At the right rear corner of our hull-cleaning robot there is an open pocket beside the roof, where rope and weed could lodge. Please design a cover for it.

Take x outward from the centreline, y aft from the robot's middle and z up from the cleaned hull. The roof is an arc of 850 mm radius over y, with its crown at z = 267 at y = 0. Its side wall is at x = 112 and its rear end at y = 134. Two 2.8 mm pilot holes wait in the roof at x = 106, y = 112 and 126. A shoulder ends at y = 90, a side plate as high as the roof stands at x = 159, and screw heads on a flange below reach z = 225. Stay under z = 275 and ahead of y = 155.

A drawer slides out rearward behind y = 134, inside x = 112, and must pass freely. The cover carries no load beyond a hand's push, and it must drain. 50 a year, in sea water.

A curved cover at 50 a year doesn't justify a mould, so it is printed in PA12, which stands sea water.

A 4 mm lip lies on the roof from x = 96 and follows its arc. Two 4 mm holes take 3.5 mm tapping screws into the roof's pilots, with small bosses that raise the heads' seats to 5 mm above the roof.

Outboard, the cap runs to x = 157 and from y = 91 to 150, with 3 mm end and outer walls. That leaves 2 mm to the side plate, and the top goes on to that edge without a slope. A cap that ended at x = 142 with a sloped edge would leave 17 mm open there, and the slope would lead rope and weed into it. The cap is open underneath and toward the housing, so water drains out. The walls stop at z = 227, 2 mm above the flange's screw heads. Behind y = 134 everything inside x = 113 is cut away, which leaves the drawer 1 mm.

The part in build123d (millimetres):

```python
"""Right tail cap. It is drawn at +x and then mirrored, so outward is -x in the result."""

from math import sqrt
from build123d import *

HULL_X = 112
HULL_Y = 134
FLANGE_T = 12
JOINT_Z = 209
CROWN_Z, CROWN_R = 267, 850
SHOULDER_Y1 = 90
TAIL_X, TAIL_Y, TAIL_SCREWS = 157, 150, [(106, 112), (106, 126)]  # 2 mm clear of the side plate


def block(x0, x1, y0, y1, z0, z1, mode=Mode.ADD):
    with Locations(((x0 + x1) / 2, (y0 + y1) / 2, (z0 + z1) / 2)):
        Box(abs(x1 - x0), abs(y1 - y0), abs(z1 - z0), mode=mode)


def bosses(places, d, depth, mode=Mode.ADD):
    """Round bosses that reach from each place down its z axis."""
    with Locations(*places):
        Cylinder(d / 2, depth, align=(Align.CENTER, Align.CENTER, Align.MAX), mode=mode)


def holes(places, d, depth):
    bosses(places, d, depth, Mode.SUBTRACT)


def crown_z(y):
    return CROWN_Z - CROWN_R + sqrt(CROWN_R**2 - y**2)


def vault(x0, x1, y0, y1, z, rise=0, r=0):
    """A block from z up to the hull's crown, or to rise above it; r rounds the edges along the crown."""
    with BuildPart() as part:
        with BuildSketch(Plane.YZ.offset(x0)):
            with Locations(((y0 + y1) / 2, z)):
                Rectangle(y1 - y0, CROWN_Z, align=(Align.CENTER, Align.MIN))
            with Locations((0, CROWN_Z - CROWN_R)):
                Circle(CROWN_R + rise, mode=Mode.INTERSECT)
        extrude(amount=x1 - x0)
        if r:
            fillet(part.edges().filter_by(GeomType.CIRCLE), r)
    return part.part


def tail_seat(y):
    return crown_z(y) + 5


def tail_cap():
    """The black cap between a rear corner of the top and the side plate."""
    y0, y1, z0 = SHOULDER_Y1 + 1, TAIL_Y, JOINT_Z + FLANGE_T + 6
    with BuildPart() as cap:
        add(vault(HULL_X - 16, TAIL_X, y0, y1, z0, 4))
        add(vault(0, HULL_X, y0, y1, z0, 0), mode=Mode.SUBTRACT)
        add(vault(HULL_X, TAIL_X - 3, y0 + 3, y1 - 3, z0, 0), mode=Mode.SUBTRACT)
        block(0, HULL_X + 1, HULL_Y, y1, z0, CROWN_Z, Mode.SUBTRACT)
        bosses([Location((x, y, tail_seat(y))) for x, y in TAIL_SCREWS], 8, 3)
        holes([Location((x, y, tail_seat(y))) for x, y in TAIL_SCREWS], 4, 7)
    return cap.part


with BuildPart() as cap:
    add(mirror(tail_cap(), Plane.YZ, mode=Mode.PRIVATE))

result = cap.part
```
